When a vacuum pump stops, a disc under its inlet must close by itself and keep oil out of the suction line. In work it must open at only about 0.3 mbar. Datum: the flange's sealing face, z up.
- Seal: a rubber ring 34/46 × 0.8, about 1.1 g, carried by the disc with its top at z 0. It must come off for renewal.
- The flange seals outside Ø41. Inside that it is recessed by 1.5.
- Spring below: inside Ø20, outside Ø21. It pushes up with 0.11 N when its top is at z −1.6.
- Guide below: bore Ø6, top at z −11.4, open below at z −33 with free room under it. It ends the disc's travel after 9 mm.
- After a stop up to 1.4 bar presses from below, with vacuum above.
- Moist air and oil mist.
- Volume: 3,000 a year.

Weight decides this part. The spring has to lift it shut with 0.11 N, and disc and rubber together weigh about 0.07 N. The rest over the seat, 0.04 N / 1,320 mm², gives the 0.3 mbar. With a plate 2 mm thick the pair would weigh 0.12 N and hang open.

So it is turned from 6061-T6 with a plate only 0.8 thick, and the Ø5.9 stem is bored out to Ø4.2 for most of its length. Pressed shut by 1.4 bar, the plate sees at most about 1.24 × 0.14 × 20.5² / 0.8² = 114 MPa, which this alloy carries.

A thin ring on top ends in a Ø36 lip. The rubber, bore 34, is stretched over it and held without glue. The lip stands 0.8 above the rubber, inside the flange's recess.

Underneath, a Ø19 hub centres the spring and lands on the guide after 9 mm. Stem, underside and rim are turned in one holding, so the disc sits square.

CAD program (FreeCAD, mm):

```python
"""Check valve disc. Its z 0 is the underside of the plate, 1.6 below the flange's sealing face when shut."""

from math import radians, tan

import FreeCAD as App
import Part
from FreeCAD import Vector

DRILL_POINT = 140
DISC_D = 46
DISC_T = 0.8
FACING_T = 0.8
FACING_BORE = 34
STEM_D = 6
STEM_L = 23
STEM_PLAY = 0.1
DISC_LIP_D, DISC_LIP_T, DISC_DISH_D = 36, 0.8, 32.4  # a thin ring holds the facing
DISC_HUB_D = 19
DISC_HUB_T = 0.8
STEM_BORE = (4.2, 21)
Z = Vector(0, 0, 1)


def stepped_hole(z, steps, point=DRILL_POINT):
    """Blind holes of (diameter, depth) steps, the last ending in the drill's point."""
    tops = [0, *(depth for _, depth in steps)]
    wall = [corner for top, (d, depth) in zip(tops, steps) for corner in ((top, d / 2), (depth, d / 2))]
    hole = turned([(0, 0), *wall, (tops[-1] + wall[-1][1] / tan(radians(point / 2)), 0)])
    return hole.translated(Z * z)


def turned(profile):
    """Revolves (length, radius) corners about Z."""
    points = [Vector(radius, 0, length) for length, radius in profile]
    section = Part.Face(Part.makePolygon(points + points[:1]))
    return section.revolve(Vector(0, 0, 0), Z, 360)


def ring(z, inner, outer, amount):
    at = Vector(0, 0, z)
    return Part.makeCylinder(outer / 2, amount, at).cut(Part.makeCylinder(inner / 2, amount, at))


def check_disc_profile():
    """From the tip of the stem to the top of the lip, over which the facing is stretched."""
    stem, hub, rim, lip, top = (STEM_D - STEM_PLAY) / 2, DISC_HUB_D / 2, DISC_D / 2, DISC_LIP_D / 2, DISC_T + FACING_T + DISC_LIP_T
    return [(-STEM_L, stem - 0.4), (0.4 - STEM_L, stem), (-DISC_HUB_T, stem), (-DISC_HUB_T, hub), (0, hub), (0, rim), (DISC_T, rim), (DISC_T, lip), (top - 0.4, lip), (top, lip - 0.4)]


disc = turned([(-STEM_L, 0), *check_disc_profile(), (DISC_T + FACING_T + DISC_LIP_T, 0)])
disc = disc.cut(ring(DISC_T, FACING_BORE, DISC_D, FACING_T))
disc = disc.cut(Part.makeCylinder(DISC_DISH_D / 2, FACING_T + DISC_LIP_T, Vector(0, 0, DISC_T)))
disc = disc.cut(stepped_hole(-STEM_L, [STEM_BORE]))

result = disc.removeSplitter()
Part.show(result)
```
